Two arms on one shaft carry a hook that lifts a 1.1 kg disc by its hole. Coordinates are in mm from the shaft's axis, x rearward and y up, with the arm upright.

- Shaft: 12.7 hexagon, which drives the arm.
- 4.8 screws hold the hook at (27, 112) and (27, 128), and a spacer block at (27, 72).
- Fixed bars, 25.4 square, are centred at (0, 40.5) and (0, 115.5). The arm must stop on the upper bar when upright, and on the lower one after swinging 90° rearward.
- The motor stalls at 22 N·m, shared by both arms.
- A 6 x 4 magnet sits 17 from the axis, at 75° from +x on one arm and at 195° on the other. Each trips a fixed switch beside its arm, straight above the axis: the first when upright, the second when level.
- The hanging disc lies at x 24 to 29, and its hole's lower edge at y 10. It must not jump off the hook.
- Thickness: 6 at most.
- Two a year, one shape for both sides.

The stops shape this arm. Upright, a pad on its front edge at x 12.7 meets the upper bar's rear face. Below the pad the edge steps back to x 16 and clears the lower bar by 3.3 mm. A tail reaches forward to x -44 and swings up against the lower bar's front face when the arm is level.

The tail and the neck above the hub, between the heel's inner corner and the front edge's, are the weak sections. At stall each arm takes 11 N·m, or 250 N at the tail's end. Over 20 mm to its root, 11.2 mm deep and 4 mm thick, that gives 250 x 20 / 84 = 60 MPa, well within 5052-H32. Upright, the upper bar takes 95 N from each arm, 95 mm above the neck. The neck is 15.2 mm deep between its fillets, so it sees 95 x 95 / 154 = 59 MPa, about the same. The 4 mm sheet also matches the magnet's length.

The heel starts at y 15, so the disc can rise only about 5 mm before its hole catches there.

The profile is laser-cut with a round pilot hole, which is then broached to a 12.8 mm hexagon. Both magnet holes are in every arm, so one part fits either side.

The part in CadQuery (millimetres):

```python
"""Finger arm. The pad on its front edge stops it upright, and its tail stops it level. Upright, its heel lies just inside the disc's hole, so the disc can't jump off the tip."""

from math import cos, radians, sin
import cadquery as cq

INCH = 25.4


def polar(length, angle, start=(0, 0)):
    return start[0] + length * cos(radians(angle)), start[1] + length * sin(radians(angle))


TUBE = INCH
HEX = 12.7
HEX_PLAY = 0.1
SCREW_HOLE = 5.2
FINGER_SWING = 90
ARM_T = 4
ARM_FRONT = 16
ARM_BACK = 38
ARM_L = 136
ARM_MIDDLE, ARM_HUB, ARM_HEEL = (ARM_FRONT + ARM_BACK) / 2, 23, 15
TIP_SCREWS, BLOCK_AT = (112, 128), 72
MAGNET_D = 6
MAGNET_R = 17
MAGNET_LAG = 15  # at its stop a magnet stands this angle short of the switch's middle, so that the edge of its field trips the switch
MAGNETS = {1: polar(MAGNET_R, 90 - MAGNET_LAG), -1: polar(MAGNET_R, 90 + FINGER_SWING + MAGNET_LAG)}  # the right one upright, the left one level

stop = TUBE / 2
front = [(-44, -stop), (-24, -stop), (-24, 8), (-10, 24), (ARM_FRONT, 26), (ARM_FRONT, 96), (stop, 102), (stop, ARM_L)]
back = [(ARM_BACK, ARM_L), (ARM_BACK, ARM_HEEL), (ARM_HUB, ARM_HEEL), (ARM_HUB, -6), (12, -20), (-44, -26)]
hex_corner = (HEX + HEX_PLAY) / 2 / cos(radians(30))
arm = (
    cq.Workplane("XY")
    .polyline(front + back)
    .close()
    .extrude(ARM_T)
    .edges("|Z")
    .fillet(3)
    .faces(">Z")
    .workplane(origin=(0, 0, 0))
    .polyline([polar(hex_corner, 60 * i) for i in range(6)])
    .close()
    .cutThruAll()
    .pushPoints([(ARM_MIDDLE, y) for y in (BLOCK_AT, *TIP_SCREWS)])
    .hole(SCREW_HOLE)
    .pushPoints(list(MAGNETS.values()))
    .hole(MAGNET_D + 0.2)
)

result = arm
```
